- Upper body of an upright sludge pump: it leads the water up to the outlet and keeps the bearing housing dry.
- Datum: pump axis and lower face; the top face is 307 mm up.
- Below: a volute sealed by an O-ring of 154.5 mm radius, with four M12 screws on a 173 mm radius at front, rear and sides. A 196 mm seal plate stands 5 mm into the jacket.
- Water enters 126 mm forward through a 44 × 88 mm mouth. It leaves on top, 151 mm forward, by a 72 mm bore with four M8 screws on an 84 mm square.
- Bearing housing: 112 mm, sealed in floor and roof; four M10 screws on a 76 mm radius.
- Two M10 lifting eyes, 108 mm to each side; the pump weighs 98 kg.
- A G1/4 drain for the water's way; an oil pipe enters from the right, 45 mm up.
- The water outside presses with 2 bar, and the pump adds up to 3 bar inside; gritty sewage.
- 12 a year.

A curved water passage beside a dry room, twelve times a year, suits sand-cast iron with two cores. It is cast lying down and parted through the axis, with drafted sides. Then it is faced, bored, drilled and painted.

The channel keeps its 44 × 88 mm oval up to 160 mm, then blends into the round outlet, so stones meet no step. Its wall is 8 mm: toward the dry room, 5 bar on an 88 mm flat would give 0.5 × 88² / (2 × 8²) = 30 MPa. Elsewhere the wall is 6 mm, where 2 bar from outside makes only about 5 MPa. The floor bears the most: it is 10 mm thick at its rim, and the same 5 bar from below would give a full plate held there 0.75 × 0.5 × 154² / 10² = 89 MPa. That is little over a third of the strength of grade 250 grey iron, so the part is cast in that grade.

The roof is 12 mm, with a boss and ribs 30 mm deep under the threads for housing, eyes and outlet. Four lugs carry the M12 threads outside the O-ring. The drain enters the channel through the front lug, and the oil pipe's hole passes the right one. The cast faces alone would give the drain's plug and the oil pipe's lock nut no sound seat to seal on: the front lug's face slopes 1.5° with its draft, and above the oil pipe's hole only 1.3 mm of the right lug's face is flat before its rounded edge, so water could get into the dry room. Both holes therefore have a spot face 25 mm wide and 1.5 mm deep. That is deeper than the 0.8 mm which the draft takes off at the front lug's edge, and it leaves 4.4 mm of flat above the oil pipe's hole, enough for a nut 19 mm across its flats. Each eye has a notch beside it.

The model, in FreeCAD:

```python
"""Pump jacket."""

import math
import FreeCAD as App
import Part
from FreeCAD import Vector

LEFT, RIGHT = -1, 1
SIDES = (LEFT, RIGHT)
PITCH = {3: 0.5, 5: 0.8, 6: 1, 8: 1.25, 10: 1.5, 12: 1.75, 16: 2, 20: 2.5}  # ISO metric coarse
G14 = 13.16
PORTS = {G14: (1.337, 11.8)}  # pitch, tap drill
M10_DEEP = 20
PUMP_R = 160
SEAM_Z = 303
PUMP_TOP = 610
PUMP_WALL, CHANNEL_WALL = 6, 8  # round the dry room, and round the water's way
PUMP_CIRCLE, LUG_R, LUG_H = 173, 187, 70
OUTLET_R = 151
OUTLET_BORE = 72
OUTLET_SQUARE = 110
OUTLET_CORNER = 13
OUTLET_SCREWS = 84
EYE_AT, EYE_NOTCH = 108, (48, 18, 126)  # width, depth and back of the notch beside each eye
DRAIN_AT = (20, 24)
SPOT_FACE = (25, 1.5)  # width and depth of the seats for the drain's plug and the oil pipe's lock nut
CHANNEL_X, CHANNEL, CHANNEL_KNEE = -126, (22, 44), 160
JACKET_FLOOR, FLOOR_BOSS = (10, 16), (66, 29)  # the floor's thickness outside and inside; radius and height of its boss round the bearing housing
ROOF_T, ROOF_BOSS, ROOF_RIBS = 12, 90, (68, 120)  # the roof is cored out round its boss (radius) and its ribs to the eyes and to the outlet (widths)
FEED_PAD = 36  # deepens the right rib under its eye's notch, on the iron's way from the riser
IMPELLER_D = 196
SEAL_PLATE_Z = 296
SEAL_PLATE_T = 12
OIL_Z = 348
HOUSING_D = 112
HOUSING_CIRCLE = 76

UP, DOWN = Vector(0, 0, 1), Vector(0, 0, -1)


def sin(angle):
    return math.sin(math.radians(angle))


def cos(angle):
    return math.cos(math.radians(angle))


def polar(r, angle):
    return (r * cos(angle), r * sin(angle))


def ring(r, count, start=0):
    return [polar(r, start + 360 * k / count) for k in range(count)]


def outline(*corners, y=0):
    """A closed outline at y through corners (x, z), or (x, z, radius) where they are rounded."""
    points = [Vector(c[0], y, c[1]) for c in corners]
    path = []
    for k, c in enumerate(corners):
        here = points[k]
        if len(c) > 2:
            r = c[2]
            back = (points[k - 1] - here).normalize()
            on = (points[(k + 1) % len(points)] - here).normalize()
            half = back.getAngle(on) / 2
            reach = r / math.tan(half)
            path.append([here + back * reach, here + (back + on).normalize() * (r / math.sin(half) - r), here + on * reach])
        else:
            path.append([here])
    edges = []
    for k, stop in enumerate(path):
        edges.append(Part.LineSegment(path[k - 1][-1], stop[0]).toShape())
        if len(stop) > 1:
            edges.append(Part.Arc(*stop).toShape())
    return Part.Wire(edges)


def turned(*corners):
    """A round piece about the z axis, from half its section."""
    return Part.Face(outline(*corners)).revolve(Vector(0, 0, 0), UP, 360)


def drafted(corners, depth, way, taper, y=0):
    """A block with draft: a convex outline at y that goes depth along y to the side way, and narrows by taper."""
    inset = depth * math.tan(math.radians(taper))
    points = [Vector(c[0], c[1], 0) for c in corners]
    turn = math.copysign(1, (points[1] - points[0]).cross(points[2] - points[1]).z)
    end = []
    for k, c in enumerate(corners):
        here = points[k]
        n1 = UP.cross(here - points[k - 1]).normalize() * turn
        n2 = UP.cross(points[(k + 1) % len(points)] - here).normalize() * turn
        moved = here + (n1 + n2) * (inset / (1 + n1.dot(n2)))
        end.append((moved.x, moved.y) + tuple(r - inset for r in c[2:]))
    return Part.makeLoft([outline(*corners, y=y), outline(*end, y=y + way * depth)], True, True)


def bore(points, way, *steps, point=False):
    """Stepped holes (diameter, depth) in faces that look along way; point leaves the drill's cone."""
    corners, z = [(0, 0)], 0
    for d, depth in steps:
        corners += [(d / 2, z), (d / 2, -depth)]
        z = -depth
    tool = turned(*corners, (0, z - point * 0.3 * d))
    turn = App.Rotation(UP, way)
    return [tool.transformed(App.Placement(p, turn).toMatrix()) for p in points]


def tapped(points, way, d, depth):
    """Blind metric threads, drilled three pitches deeper."""
    return bore(points, way, (d, depth), (round(d - PITCH[d] + 0.01, 1), depth + 3 * PITCH[d]), point=True)


def at(z, points):
    return [Vector(x, y, z) for x, y in points]


JACKET_H = PUMP_TOP - SEAM_Z
JACKET_ROOF = JACKET_H - 30
OUTLET_HOLES = ring(OUTLET_SCREWS / math.sqrt(2), 4, 45)
OIL_PIPE_HOLE = 14


def middle(edge):
    return edge.valueAt(sum(edge.ParameterRange) / 2)


def off_axis(edge):
    return math.hypot(middle(edge).x, middle(edge).y)


def jacket_outside():
    """The jacket's outer body, parted at y = 0."""
    front = -OUTLET_R - OUTLET_SQUARE / 2
    body = turned((0, -20), (PUMP_R + 3, -20), (PUMP_R + 3, 29), (PUMP_R, 32), (PUMP_R, JACKET_H - 26), (PUMP_R - 8, JACKET_H - 12), (PUMP_R - 47, JACKET_H + 5), (0, JACKET_H + 5))
    chute = [(front, JACKET_H + 20), (front, JACKET_H - 24), (-PUMP_R + 12, 135), (-OUTLET_R + 58, 135), (-OUTLET_R + 58, JACKET_H + 20)]
    body = body.fuse([drafted(chute, OUTLET_SQUARE / 2, way, 1.5) for way in SIDES])
    body = body.makeFillet(OUTLET_CORNER, [e for e in body.Edges if abs(middle(e).y) > OUTLET_SQUARE / 2 - 1 and off_axis(e) > PUMP_R + 5 and middle(e).z < JACKET_H])
    body = body.makeFillet(5, [e for e in body.Edges if abs(off_axis(e) - PUMP_R) < 0.01 and LUG_H < middle(e).z < JACKET_H - 27 and middle(e).x < 0])
    lugs = []
    for way in SIDES:
        for s in SIDES:
            lug = [(s * (PUMP_R - 15), -20), (s * LUG_R, -20), (s * LUG_R, LUG_H - 8), (s * (PUMP_R - 15), LUG_H + 4)]
            lugs.append(drafted(lug, 32, way, 1.5))
        lug = [(-26, -20), (26, -20), (26, LUG_H - 10), (-26, LUG_H - 10)]
        lugs.append(drafted(lug, LUG_R - PUMP_R + 15, way, 4, y=way * (PUMP_R - 15)))
    body = body.fuse(lugs)
    body = body.makeFillet(4, [e for e in body.Edges if middle(e).z > 0 and all(max(abs(v.X), abs(v.Y)) > LUG_R - 0.01 and v.Z < LUG_H for v in e.Vertexes)])
    wide, deep, back = EYE_NOTCH
    notch = [(-wide / 2, JACKET_H + 30), (-wide / 2, JACKET_H - deep, 10), (wide / 2, JACKET_H - deep, 10), (wide / 2, JACKET_H + 30)]
    body = body.cut([drafted(notch, PUMP_R - back + 2, way, -3, y=way * back) for way in SIDES])
    return body.common(Part.makeBox(460, 460, JACKET_H, Vector(-230, -230, 0)))


def cut_rounded(room, tool, radius):
    """Cuts a tool from the room, and rounds the corners between the tool's faces and the room's."""
    rest = room.cut(tool)
    old = Part.Compound(room.Edges + tool.Edges)
    corners = [e for e in rest.Edges if old.distToShape(Part.Vertex(middle(e)))[0] > 0.001]
    return rest.makeFillet(radius, corners)


def jacket_inside():
    """The dry room round the bearing housing, and the housing's seats in its floor and roof."""
    r, seat, (boss, high), ceiling = PUMP_R - PUMP_WALL, HOUSING_D / 2, FLOOR_BOSS, JACKET_H - ROOF_T
    ramp = high - 5  # leads the housing's O-ring in
    room = turned((0, -40), (seat, -40), (seat, ramp), (HOUSING_D / 2 + 3, high), (boss, high, 2), (boss + 2, JACKET_FLOOR[1], 4), (r, JACKET_FLOOR[0], 5), (r, ceiling - 10, 10),
                  (r - 34, ceiling, 40), (0, ceiling))

    # they take the threads in the roof, and feed its boss as it freezes
    rib_h = JACKET_H - JACKET_ROOF
    ribs = Part.makeCylinder(ROOF_BOSS, rib_h, Vector(0, 0, JACKET_ROOF))
    ribs.rotate(Vector(0, 0, 0), UP, 90)
    ribs = ribs.fuse([
        Part.makeBox(ROOF_RIBS[0], 2 * PUMP_R, rib_h, Vector(-ROOF_RIBS[0] / 2, -PUMP_R, JACKET_ROOF)),
        Part.makeBox(PUMP_R, ROOF_RIBS[1], rib_h, Vector(-PUMP_R, -ROOF_RIBS[1] / 2, JACKET_ROOF)),
    ]).removeSplitter()
    ribs = ribs.makeFillet(10, [e for e in ribs.Edges if e.BoundBox.ZLength > 1 and off_axis(e) < ROOF_BOSS + 1])
    room = cut_rounded(room, ribs, 3)

    half = ROOF_RIBS[0] / 2 - 8
    pad = [Vector(-half, y, z) for y, z in ((ROOF_BOSS - 10, JACKET_ROOF + 6), (PUMP_R, JACKET_ROOF - FEED_PAD), (PUMP_R, JACKET_ROOF + 6))]
    pad = Part.Face(Part.makePolygon(pad + pad[:1])).extrude(Vector(2 * half, 0, 0))
    room = cut_rounded(room, pad, 3)

    back, side = CHANNEL_X + CHANNEL[0] + CHANNEL_WALL, CHANNEL[1] + CHANNEL_WALL
    wall = Part.makeBox(back + PUMP_R, 2 * side, JACKET_H, Vector(-PUMP_R, -side, 0))  # the channel's wall
    wall = wall.makeFillet(30, [e for e in wall.Edges if e.BoundBox.ZLength > 1 and middle(e).x > back - 0.01])
    room = cut_rounded(room, wall, 3)

    return room.fuse(Part.makeCylinder(seat, JACKET_H + 40 - JACKET_ROOF, Vector(0, 0, JACKET_ROOF)))


def jacket_channel():
    """The water's way from the volute's ramp to the outlet."""
    sections = []
    for x, z, radii in ((CHANNEL_X, -40, CHANNEL), (CHANNEL_X, CHANNEL_KNEE, CHANNEL), (-OUTLET_R, JACKET_ROOF, [OUTLET_BORE / 2] * 2), (-OUTLET_R, JACKET_H + 40, [OUTLET_BORE / 2] * 2)):
        section = Part.Ellipse(Vector(x, 0, z), radii[1], radii[0]).toShape()
        section.rotate(Vector(x, 0, z), UP, 90)
        sections.append(Part.Wire([section]))
    return Part.makeLoft(sections, True, True)


SEAL_RECESS = (IMPELLER_D + 1, SEAL_PLATE_Z + SEAL_PLATE_T + 0.5 - SEAM_Z)

jacket = jacket_outside()
jacket = jacket.cut(jacket_inside())
jacket = jacket.cut(jacket_channel())

holes = bore(at(0, [(0, 0)]), DOWN, SEAL_RECESS)
holes.append(Part.makeCone(HOUSING_D / 2, HOUSING_D / 2 + 1, 1, Vector(0, 0, JACKET_H - 1)))
holes += tapped(at(0, ring(PUMP_CIRCLE, 4)), DOWN, 12, 26)
holes += tapped(at(JACKET_H, ring(HOUSING_CIRCLE, 4) + ring(EYE_AT, 2, 90)), UP, 10, M10_DEEP)
holes += tapped(at(JACKET_H, [(x - OUTLET_R, y) for x, y in OUTLET_HOLES]), UP, 8, 16)
holes += bore([Vector(-LUG_R, *DRAIN_AT)], Vector(-1, 0, 0), SPOT_FACE, (G14, 14), (PORTS[G14][1], 50))
holes += bore([Vector(0, LUG_R, OIL_Z - SEAM_Z)], Vector(0, 1, 0), SPOT_FACE, (OIL_PIPE_HOLE, 45))
jacket = jacket.cut(holes)

result = jacket
Part.show(result)
```
